This nest carries the left-hand moulding while it is clamped and gauged. It must not mark the part. One per machine, 40 a year, at 10 to 35 °C.

x runs outward from the machine's centre plane to the left, y from the machine's front, z from the fixture plate.

- **Moulding:** its underside follows an arc through (x, z) = (92.5, 132), (198.5, 152) and (304.5, 190). Its front edge lies at y = 330, and it is 60 deep. Two 6 mm locating pins, 24 long, stand at x 112 and 285, y 375, about 11 proud.
- **Below:** an aluminium base ends at z = 35. M6 screws come up at x 123.5 and 273.5, y 370; 6 mm dowels at x 108.5 and 288.5, y 350, stand 10 proud. The first is round, the second a diamond pin that locates along y only.
- **Sides:** metal uprights at x = 92 and 305.
- **Front, at y = 320:** tabs on M5 screws at (112, 101), (285, 132), and at z 43 for x 143, 163, 260 and 280.

Clamps press 340 N down and 155 N forward.

A soft, stable seat that leaves no marks points to acetal, and at 40 a year it is milled from plate; a mould would never pay.

The block is 212 long and 80 deep. That leaves 0.5 to each upright: from 10 to 35 °C acetal grows by about 212 x 0.00011 x 25 = 0.6 mm in all. The round dowel holds the block at x 108.5, so nearly all of this goes toward the outer upright. Over the 196 to that end the acetal grows 196 x (0.00011 - 0.000023) x 25 = 0.43 mm more than the aluminium below, so it doesn't wedge.

The top follows the moulding's arc. Along the front, a lip 10 wide stands 6 above the seat, and the moulding's edge is pushed against it. As long as the moulding's holes leave the pins some play, the 155 N goes into solid material and not into the pins.

The pin holes are 5.95, tight enough for a knurled shank, and 12 to 14 deep, so each pin stands about 11 proud. In the underside, a round 6.02 hole and a slot, both 12 deep, drop over the dowels. From 10 to 35 °C the acetal between them grows 180 x (0.00011 - 0.000023) x 25 = 0.4 mm more than the aluminium base, and a diamond pin in a round hole gives only a few hundredths. So the one at x 288.5 is the slot, 6.02 wide and 7 long along x, which leaves the 6 mm pin 0.5 each way. The M6 threads are 22 deep and the front M5 ones 14, long because acetal threads are weak.

CAD program (build123d, mm):

```python
"""Left nest. Drawn with x as in the brief, then mirrored: in the result x runs to the right, so the nest lies at minus x."""

import math
from types import SimpleNamespace as Sizes
from build123d import *

def grid(dx, dy, x=0, y=0):
    """The corners of a rectangle, or the two ends of a line."""
    return list(dict.fromkeys((x + i * dx / 2, y + j * dy / 2) for i in (-1, 1) for j in (-1, 1)))


PITCH = {2.5: 0.45, 3: 0.5, 4: 0.7, 5: 0.8, 6: 1, 8: 1.25, 10: 1.5, 12: 1.75}
PIN_FITS = PRESSED, SLIDING = -0.02, 0.02  # reamed holes for m6 pins; a round pin is pressed, a diamond pin is turned into line and bonded
FRONT_Y, NEST_X0, NEST_X1, NEST_D, NEST_BASE, NEST_LOW, NEST_MID, NEST_HIGH, LEDGE = 320, 92, 305, 80, 35, 138, 158, 196, 6
NEST_GAP = 0.5  # at each end of a nest and its base, for the coats and the acetal's growth
NEST_ENDS = NEST_X0 + NEST_GAP, NEST_X1 - NEST_GAP
UPRIGHT = {"Inner": Sizes(x=57, w=70, h=76, top=140, tab=101), "Outer": Sizes(x=330, w=50, h=100, top=205, tab=132)}
LINK_PITCH = 40
SQUARE_PITCH = (20, 16)
SQUARE_X = (153, 270)
NEST_SCREWS, NEST_PINS, PIN_Z = grid(150, 0, (NEST_X0 + NEST_X1) / 2, FRONT_Y + 50), [(112, 375), (285, 375)], (122, 168)
NEST_PIN_HOLE = 5.95  # for a knurled 6 mm pin in acetal
NEST_DOWELS = grid(180, 0, (NEST_X0 + NEST_X1) / 2, FRONT_Y + 30)  # a round and a diamond pin, from the base down into the plate and up into the nest
LINK_TABS = [(NEST_X0, UPRIGHT["Inner"].tab), (NEST_X1, UPRIGHT["Outer"].tab)]
TAB_SCREWS = [p for at in LINK_TABS for p in grid(LINK_PITCH, 0, *at)] + [p for x in SQUARE_X for p in grid(*SQUARE_PITCH, x, NEST_BASE)]
HIGH = (Align.CENTER, Align.CENTER, Align.MAX)


def face(axis, at):
    """The plane that looks along "+X", "-Y" and so on. Its two coordinates are the piece's other two, in their order."""
    k, sign = "XYZ".index(axis[1]), int(axis[0] + "1")
    u, v = (i for i in range(3) if i != k)
    unit = lambda i, size=1: Vector(*(size * (j == i) for j in range(3)))
    return lambda a, b: Plane(unit(k, at) + unit(u, a) + unit(v, b), unit(u), unit(k, sign)).location


def spots(on, points):
    return [on.location * Pos(*p) if isinstance(on, Plane) else on(*p) for p in points]


def drill(on, points, d, depth):
    with Locations(*spots(on, points)):
        Cylinder(d / 2, depth, align=HIGH, mode=Mode.SUBTRACT)


def tap(on, points, m, depth):
    """Blind threads, with the core hole two pitches deeper."""
    drill(on, points, m - PITCH[m], depth + 2 * PITCH[m])
    drill(on, points, m, depth)


def outline(points, on=Plane.XY):
    """A flat face through the points; a third number rounds that corner."""
    shape = Face(Wire.make_polygon([p[:2] for p in points]))
    for x, y, r in (p for p in points if len(p) > 2):
        shape = shape.fillet_2d(r, [min(shape.vertices(), key=lambda v: math.hypot(v.X - x, v.Y - y))])
    return on * shape


def turned(points, on=Plane.XY, mode=Mode.ADD):
    """Revolves an outline of (radius, z) about the plane's normal."""
    revolve(outline(points, Plane(on.origin, on.x_dir, -on.y_dir)), Axis(on.origin, on.z_dir), mode=mode)


side = -1

x0, x1 = NEST_ENDS

def crown(drop):
    with BuildSketch(Plane.XZ) as profile:
        with BuildLine():
            ThreePointArc((x0, NEST_LOW - drop), ((x0 + x1) / 2, NEST_MID - drop), (x1, NEST_HIGH - drop))
            Polyline((x1, NEST_HIGH - drop), (x1, NEST_BASE), (x0, NEST_BASE), (x0, NEST_LOW - drop))
        make_face()
    return Pos(0, FRONT_Y) * profile.sketch

with BuildPart() as nest:
    extrude(crown(LEDGE), NEST_D, dir=(0, 1, 0))
    extrude(crown(0), 10, dir=(0, 1, 0))  # the lip that the part's edge lies against
    tap(face("-Y", FRONT_Y), [(x, z) for x, z in TAB_SCREWS if NEST_X0 < x < NEST_X1 and z > NEST_BASE], 5, 14)
    tap(face("-Z", NEST_BASE), NEST_SCREWS, 6, 22)
    for (x, y), z in zip(NEST_PINS, PIN_Z):
        turned([(0, -1.8), (NEST_PIN_HOLE / 2, 0), (NEST_PIN_HOLE / 2, NEST_HIGH), (0, NEST_HIGH)], Plane((x, y, z)), Mode.SUBTRACT)
    round_pin, diamond_pin = NEST_DOWELS
    turned([(0, 0), (3 + SLIDING / 2, 0), (3 + SLIDING / 2, 12), (0, 13.8)], Plane((*round_pin, NEST_BASE)), Mode.SUBTRACT)
    with BuildSketch(Plane((*diamond_pin, NEST_BASE))) as slot:  # long along X, where the acetal grows more than the base
        SlotOverall(7, 6 + SLIDING)
    extrude(slot.sketch, 12, mode=Mode.SUBTRACT)
    if side < 0:
        mirror(about=Plane.YZ, mode=Mode.REPLACE)

result = nest.part
```
